A tracked pool cleaner needs a cover over its sealed motor case, to keep hands and debris off the cable and connectors; it carries no drive or seal load, lives in chlorinated water, and 50,000 are needed a year. Measured from the pump axis, the centre plane and the floor, it fits between side walls 94 mm either side of centre, which have 3.9 mm screw holes 22 mm ahead (100 mm high) and 27 mm behind (98.5 mm high), and it stands on a frame ledge 44 mm high that ends 104 mm behind the axis in the middle and 95 mm at the walls. A turret on the pump axis, 60 mm across at 110 mm height, must pass through untouched, the connectors below reach 92.5 mm between 23 and 57 mm behind the axis, and an 11 mm cable enters from the front, 73 mm off centre and 82.5 mm high.

The hood only has to cover and locate, so I mould it in ABS with a 2.5 mm skin. The side walls already close its flanks, so it has short end walls at the top only, and its front is open under the edge for the cable.

The deck rises from about 92 to 97.5 mm, which leaves room over the connectors. The wall screws lie higher than that, so two half-oval shoulders rise to about 108 mm and cover the screw blocks. Each block has a 2.8 mm pilot hole, 11.5 mm deep, for a thread-forming screw. These four holes run across the mould's opening direction, so two end slides form them.

A collar 77 mm across surrounds the turret. Its 62 mm opening leaves about 1 mm all round, so hood and turret need no common tolerance. The rear wall bows by 5 mm and stands inside the ledge's edge.

CAD program (FreeCAD, mm):

```python
"""Motor hood. x runs to the rear, with the pump axis at x = 86; y is measured from the centre plane and z from the floor."""

import math
import FreeCAD as App
import Part
from FreeCAD import Vector

WALL = 2.5
SEAT_DRAFT = 0.55
CORNER = 1.2
NEAR, FAR = -1, 1
SIDES = (NEAR, FAR)
PILOT = 2.8
REAR_TEETH = 44
REAR_R = 1.1 * REAR_TEETH
REAR = (131, REAR_R)
BAY = 94
FRAME_TOP = 44
GROOVE_PITCH = 39
HOOD_FRONT, HOOD_FRONT_Z, HOOD_CREST, HOOD_TOP, HOOD_REAR, HOOD_BOW = 39, 92, 125, 97.5, 182.5, 5
HOOD_RIM = FRAME_TOP
LEDGE_X, LEDGE_R, LEDGE_DEPTH = 42, 215, 1  # the rebate along the hood's front edge
SHOULDER = [(20, 89), (68, 108), (106, 108), (152, 86)]
SHOULDER_X, SHOULDER_SIZE = 86, (55, 39)
SHOULDER_FLANK = [(84, -10), (97, 3), (114, 10)]  # height, and how far the flank stands inside the oval
COLLAR, COLLAR_TOP = 77, 109.5
HOOD_SCREWS = [(64, 100), (113, 98.5)]  # above the wheels and gear covers outside the side walls, so that the hood comes off by itself
PUMP = (86, 0)
TURRET = 59


def slope(degrees):
    return math.tan(math.radians(degrees))


def polar(radius, degrees, centre=(0, 0)):
    return centre[0] + radius * math.cos(math.radians(degrees)), centre[1] + radius * math.sin(math.radians(degrees))


def bearing(a, b):
    return math.degrees(math.atan2(b[1] - a[1], b[0] - a[0]))


def outline(corners, y=0):
    """A closed outline at y through corners (x, z) or (x, z, radius)."""
    points = [Vector(c[0], y, c[1]) for c in corners]
    bends = []
    for i, corner in enumerate(points):
        if len(corners[i]) > 2:
            radius = corners[i][2]
            before = (points[i - 1] - corner).normalize()
            after = (points[(i + 1) % len(points)] - corner).normalize()
            half = before.getAngle(after) / 2
            reach = radius / math.tan(half)
            middle = corner + (before + after).normalize() * (radius / math.sin(half) - radius)
            bends.append([corner + before * reach, middle, corner + after * reach])
        else:
            bends.append([corner])
    edges = []
    for i, bend in enumerate(bends):
        edges.append(Part.makeLine(bends[i - 1][-1], bend[0]))
        if len(bend) > 1:
            edges.append(Part.Arc(*bend).toShape())
    return Part.Face(Part.Wire(edges))


def across(corners, y0, y1):
    """The side view (x, z) run from y0 to y1."""
    return outline(corners, y0).extrude(Vector(0, y1 - y0, 0))


def turned(corners):
    """The half section (r, z) turned about z."""
    return outline(corners).revolve(Vector(0, 0, 0), Vector(0, 0, 1), 360)


def pad(centre, width, length, z0, z1, draft):
    """A rectangular block drawn from z0 down to z1, tapering toward z1."""
    a, b = width / 2, length / 2
    less = (z0 - z1) * slope(draft)
    block = Part.makeWedge(less - a, z1, less - b, -b, -a, a - less, z0, b - less, b, a)
    block.rotate(Vector(0, 0, 0), Vector(1, 0, 0), 90)
    block.translate(Vector(centre[0], centre[1], 0))
    return block


def end_corners(shape, above):
    """The edges in which a cover's skin meets its end walls, on the inside and above that height, each with its middle."""
    found = []
    for e in shape.Edges:
        points = e.discretize(3)
        if points[1].z > above and all(abs(abs(p.y) - BAY + WALL) < 0.4 for p in points):
            found.append((e, points[1]))
    return found


def end_holes(centres):
    """Pilot holes in both ends, for the screws through the side walls."""
    depth = 11.5
    return [
        Part.makeCone(PILOT / 2, PILOT / 2 - depth * slope(SEAT_DRAFT), depth, Vector(x, side * BAY, z), Vector(0, -side, 0))
        for side in SIDES
        for x, z in centres
    ]


def groove(a, b, c, y, width=3.6):
    """A V groove that runs in at a, is deepest at b and runs out at c (x, z)."""
    circle = Part.Circle(*[Vector(p[0], y, p[1]) for p in (a, b, c)])
    centre, r = (circle.Center.x, circle.Center.z), circle.Radius
    start, end = sorted(bearing(centre, p) for p in (a, c))
    start, end = start - math.degrees(2 / r), end + math.degrees(2 / r)
    points = []
    for radius, v in [(r, -0.3), (r + 2.4, -width), (r + 2.4, width), (r, 0.3)]:
        x, z = polar(radius, start, centre)
        points.append(Vector(x, y + v, z))
    section = Part.Face(Part.makePolygon(points + points[:1]))
    return section.revolve(Vector(centre[0], y, centre[1]), Vector(0, -1, 0), end - start)


def deck_z(x):
    return HOOD_TOP - (HOOD_TOP - HOOD_FRONT_Z) * (HOOD_CREST - x) / (REAR[0] - HOOD_FRONT)


def hood_section(y, inset, front):
    rear = HOOD_REAR - HOOD_BOW * (y / BAY) ** 2 - inset
    top, low, rise = HOOD_TOP - inset, 30, deck_z(1) - deck_z(0)
    ahead, down = 0.6 * (rear - HOOD_CREST), 0.55 * (top - REAR[1])
    nose = Vector(front, y, deck_z(front) - inset)
    crest = Vector(HOOD_CREST, y, top)
    heel = Vector(rear, y, REAR[1])
    foot = Vector(rear + (REAR[1] - low) * slope(2), y, low)
    toe = Vector(front, y, low)
    back = Part.BezierCurve()
    back.setPoles([
        crest,
        Vector(HOOD_CREST + ahead, y, top + ahead * rise),
        Vector(rear - down * slope(2), y, REAR[1] + down),
        heel,
    ])
    return Part.Wire([
        Part.makeLine(nose, crest),
        back.toShape(),
        Part.makeLine(heel, foot),
        Part.makeLine(foot, toe),
        Part.makeLine(toe, nose),
    ])


def hood_rebate(inset):
    block = across([(-10, deck_z(-10) - inset - LEDGE_DEPTH), (80, deck_z(80) - inset - LEDGE_DEPTH), (80, 120), (-10, 120)], -BAY - 10, BAY + 10)
    return block.cut(Part.makeCylinder(LEDGE_R - inset, 60, Vector(LEDGE_X + LEDGE_R, 0, 70)))


def hood_shoulder(inset):
    """A half-oval hump beside the side wall, with a flat roof that slopes away fore and aft."""
    a, b = SHOULDER_SIZE
    (x0, z0), (x1, z1), (x2, z2), (x3, z3) = SHOULDER
    roof = [(x0, 70), (x0, z0 - inset), (x1, z1 - inset, 30 - inset), (x2, z2 - inset, 30 - inset), (x3, z3 - inset), (x3, 70)]
    ovals = []
    for z, less in SHOULDER_FLANK:
        oval = Part.Ellipse(Vector(SHOULDER_X, BAY, z - 0.55 * inset), a - less - 0.85 * inset, b - less - 0.85 * inset)
        ovals.append(Part.Wire(oval.toShape()))
    hump = Part.makeLoft(ovals, True, False, False, 8)
    hump = hump.common(across(roof, -2 * BAY, 2 * BAY))
    rim = [
        e for e in hump.Edges
        if not isinstance(e.Curve, Part.Line) and e.BoundBox.ZMin > 84.5 - 0.55 * inset and e.BoundBox.YLength > 5
    ]
    hump = hump.makeFillet(5 - inset, rim)
    return hump.common(Part.makeBox(500, 2 * BAY + 8, 500, Vector(-250, -BAY - 4, -250)))


def hood_body(inset, front):
    """The motor hood as a solid, inset from its skin; it runs on below the rim and past the side walls."""
    body = Part.makeLoft([hood_section(y, inset, front) for y in (-BAY - 5, 0, BAY + 5)], True, False, False, 8)
    body = body.cut(hood_rebate(inset))
    shoulder = hood_shoulder(inset)
    body = body.fuse(shoulder)
    body = body.fuse(shoulder.mirror(Vector(0, 0, 0), Vector(0, 1, 0)))
    r = COLLAR / 2 - inset
    collar = turned([(0, 85), (r + 9, 85), (r + 9, 92 - inset), (r + 2, 95.5 - inset, 4 + inset), (r, COLLAR_TOP - inset, 3 - inset), (0, COLLAR_TOP - inset)])
    collar.translate(Vector(PUMP[0], PUMP[1], 0))
    return body.fuse(collar).removeSplitter()


inside = [
    pad((x, side * (BAY - 6.5)), 7.6, 15, z + 8, z - 3.8, 2)
    for side in SIDES
    for x, z in HOOD_SCREWS
]

room = hood_body(WALL, 20)
for side in SIDES:
    room = room.cut(pad((116, side * (BAY + 2)), 116, 9.4, 110, 86, 0.6))  # end walls
room = room.makeFillet(CORNER, [e for e, middle in end_corners(room, 87) if middle.x > SHOULDER[1][0]])
for boss in inside:
    room = room.cut(boss)

part = hood_body(0, 22)
part = part.common(Part.makeBox(200, 2 * BAY, 100, Vector(HOOD_FRONT, -BAY, HOOD_RIM)))
part = part.cut(room)
part = part.cut(Part.makeCylinder((TURRET + 3) / 2, WALL + 2, Vector(PUMP[0], PUMP[1], COLLAR_TOP - WALL - 1)))
for k in range(-2, 3):
    back = HOOD_BOW * (k * GROOVE_PITCH / BAY) ** 2
    part = part.cut(groove((146 - 0.4 * back, 95.4), (168.2 - 0.8 * back, 81.5), (180.6 - back, 62), k * GROOVE_PITCH))
for pilot in end_holes(HOOD_SCREWS):
    part = part.cut(pilot)

result = part.removeSplitter()
Part.show(result)
```
